- Purpose: stop a cabinet door at 100° and let it shut fully.
- Datum: the door's hinge line, with the door shut.
- On the door: a shoulder screw 110 mm from the hinge line toward the free edge and 2 mm behind it.
- On the frame: a second one, 90 mm from the hinge line the same way and 21 mm behind it.
- Both shoulders are 6 mm across and 4 mm long and hang from faces at the same height.
- Load: someone pushes the open door's free edge, 421 mm from the hinge, with 100 N.
- Left and right doors mirror each other; one piece should serve both.
- 400 a year.

The distance between the two screws settles the piece. It is 27.6 mm with the door shut and 168.2 mm at 100°, so a flat strip with a hole for one screw and a slot for the other does the work without a spring or a joint. The slot starts 2 mm short of the shut position, so the door never closes against it, and its far end is the stop.

At 100° the pull acts 56 mm from the hinge line, so 100 N at the door's edge becomes 100 × 421 / 56 = 750 N. The strip is 14 mm wide with a 6.3 mm slot. That leaves two sides of 3.85 × 3.42 mm, or 26 mm², at 29 MPa, far below S235's yield. Beyond the slot's end 6 mm of steel remain.

At 3.42 mm thick it has 0.6 mm of play on the 4 mm shoulders and turns freely. It is laser-cut, tumbled and zinc-plated, since paint would wear off in the slot. Being symmetrical, it fits either door.

The model, in FreeCAD:

```python
"""Door stay.

The origin is the axis of the door's screw, at the strip's underside, and X points to the frame's screw.
Only STAY_PIN (door) and STAY_ANCHOR (frame) count from the hinge line, here the right door's, with Y to the rear.
"""

import FreeCAD as App
import Part
from FreeCAD import Vector

CENTRE = [(0, 0)]
DOOR_SWING = 100
PIVOT_HOLE = 6.3
STAY_PIN = (-110, 2)
STAY_ANCHOR = (-90, 21)
STAY_W = 14
STAY_T = 3.42
STAY_SHUT, STAY_OPEN = ((App.Rotation(Vector(0, 0, 1), angle).multVec(Vector(*STAY_PIN, 0)) - Vector(*STAY_ANCHOR, 0)).Length for angle in (0, DOOR_SWING))


def circles(spots, d):
    return [Part.makeCylinder(d / 2, STAY_T, Vector(x, y, 0)) for x, y in spots]


def long_hole(start, end, width):
    r = width / 2
    outline = Part.Wire([
        Part.LineSegment(Vector(start, -r, 0), Vector(end, -r, 0)).toShape(),
        Part.Arc(Vector(end, -r, 0), Vector(end + r, 0, 0), Vector(end, r, 0)).toShape(),
        Part.LineSegment(Vector(end, r, 0), Vector(start, r, 0)).toShape(),
        Part.Arc(Vector(start, r, 0), Vector(start - r, 0, 0), Vector(start, -r, 0)).toShape(),
    ])
    return Part.Face(outline).extrude(Vector(0, 0, STAY_T))


slot = (STAY_SHUT - 2, STAY_OPEN - (PIVOT_HOLE - 6) / 2)
p = long_hole(0, STAY_OPEN + 2, STAY_W)
p = p.cut([long_hole(slot[0], slot[1], PIVOT_HOLE)] + circles(CENTRE, PIVOT_HOLE))

result = p
Part.show(result)
```
